Please design the left lens for ready-made readers, +1.00 dioptre, 200,000 a year at low cost. It must survive pocket wear.

Origin: middle of the nose bridge, x outward, y up, z forward from the rim's mid-plane. The optical centre is at (32, -10.5).

The lens sits in a 90 degree vee groove, 0.57 mm deep, whose bottom lies 1.13 mm inside the rim's outer ridge. The ridge starts at (56.2, -11) and goes up 3.6 mm. It then turns toward the nose and round in arcs: R7 through 70°, R69 26°, R23 15°, 1 mm straight, R7 73°, R19 24°, R17 50°, R50 12°. A straight bottom and an R8.5 corner lead back to the start.

The rim is 2.26 mm wide. Neither face may stand above it, so that the lens can be laid down without scratching. The rim closes round the lens with a screw.

Low cost at this volume points to injection moulding. I use acrylic, with a hard coat for the pocket.

Acrylic's index is about 1.49, so a flat back and a front radius of 490 mm give 0.49 / 0.490 m = +1.00 dioptre. The front's high point sits at the optical centre.

There the lens is 1.7 mm thick, from 0.9 mm ahead of the mid-plane to 0.8 behind. Both faces stay below the rim's ±1.13. At the farthest edge, 23.6 mm out, the front has dropped 0.57 mm, so 1.13 mm of thickness is left, enough to fill in the mould.

The edge is a 90 degree bevel that matches the groove, with its tip blunted to a 0.1 mm land. On the outer side a flat 0.4 mm wide gives the gate a place to be trimmed without standing proud in the groove.

CAD program (FreeCAD, mm):

```python
"""Left lens."""

from math import cos, radians, sin, sqrt
import FreeCAD as App
import Part
from FreeCAD import Vector

RIM_LEG, RIM_WALL = 1.6, 0.8
RIM_W, GROOVE = RIM_LEG * sqrt(2), RIM_WALL * sqrt(2)  # across the wire, and from its back to the bottom of the vee
RIM_X = -56.2
RIM_CORNER = 8.5
LOCK_Y = -11
RIM_ARCS = [(3.6, 7, 70), (0, 69, 26), (0, 23, 15), (1, 7, 73), (0, 19, 24), (0, 17, 50), (0, 50, 12)]  # straight, radius, turn
BEVEL_LAND, GATE_LAND = 0.1, 0.4  # the lens's bevel fills the vee, 0.5 deep, when the lock is shut; its gate is cut to a flat
LENS_R, LENS_FRONT, LENS_BACK = 490, 0.9, 0.8  # plano-convex, +1.00 dioptre in acrylic; both faces lie below the rim
PUPIL = (-32, -10.5)  # optical centres 64 apart


def chord(radius, heading, turn):
    """From the start of a clockwise arc to the point where it has turned that far."""
    length = 2 * radius * sin(radians(turn / 2))
    direction = radians(heading - turn / 2)
    return Vector(length * cos(direction), length * sin(direction), 0)


def rim_path(inset=0):
    """The rim's ridge, clockwise from the lock: arcs, a straight bottom, a corner and a straight side."""
    start = Vector(RIM_X + inset, LOCK_Y, 0)
    point = start
    heading = 90
    edges = []
    for straight, radius, turn in RIM_ARCS:
        if straight:
            end = point + Vector(straight * cos(radians(heading)), straight * sin(radians(heading)), 0)
            edges.append(Part.LineSegment(point, end).toShape())
            point = end
        middle = point + chord(radius - inset, heading, turn / 2)
        end = point + chord(radius - inset, heading, turn)
        edges.append(Part.Arc(point, middle, end).toShape())
        point = end
        heading -= turn
    corner = RIM_CORNER - inset
    corner_start = Vector(RIM_X + RIM_CORNER, point.y, 0)
    corner_middle = corner_start + chord(corner, 180, 45)
    corner_end = corner_start + Vector(-corner, corner, 0)
    edges.append(Part.LineSegment(point, corner_start).toShape())
    edges.append(Part.Arc(corner_start, corner_middle, corner_end).toShape())
    edges.append(Part.LineSegment(corner_end, start).toShape())
    return Part.Wire(edges)


def bevelled_eye(inset, depth):
    """A plate of the eye's shape, with a 90 degree bevel of that depth round its edge."""
    half = depth + BEVEL_LAND / 2
    plate = Part.Face(rim_path(inset)).extrude(Vector(0, 0, 2 * half)).removeSplitter()
    plate.translate(Vector(0, 0, -half))
    rims = [edge for edge in plate.Edges if edge.BoundBox.ZLength < half]
    return plate.makeChamfer(depth, rims)


def make_right_lens():
    ball = Part.makeSphere(LENS_R, Vector(*PUPIL, LENS_FRONT - LENS_R), Vector(0, -1, 0))
    # the flat back and the gate's flat bound the lens
    bounds = Part.makeBox(60, 60, 10, Vector(RIM_X + GROOVE + GATE_LAND / 2, PUPIL[1] - 30, -LENS_BACK))
    return bevelled_eye(GROOVE + BEVEL_LAND / 2, RIM_W / 2).common(ball).common(bounds)


result = make_right_lens().mirror(Vector(0, 0, 0), Vector(1, 0, 0))
Part.show(result)
```
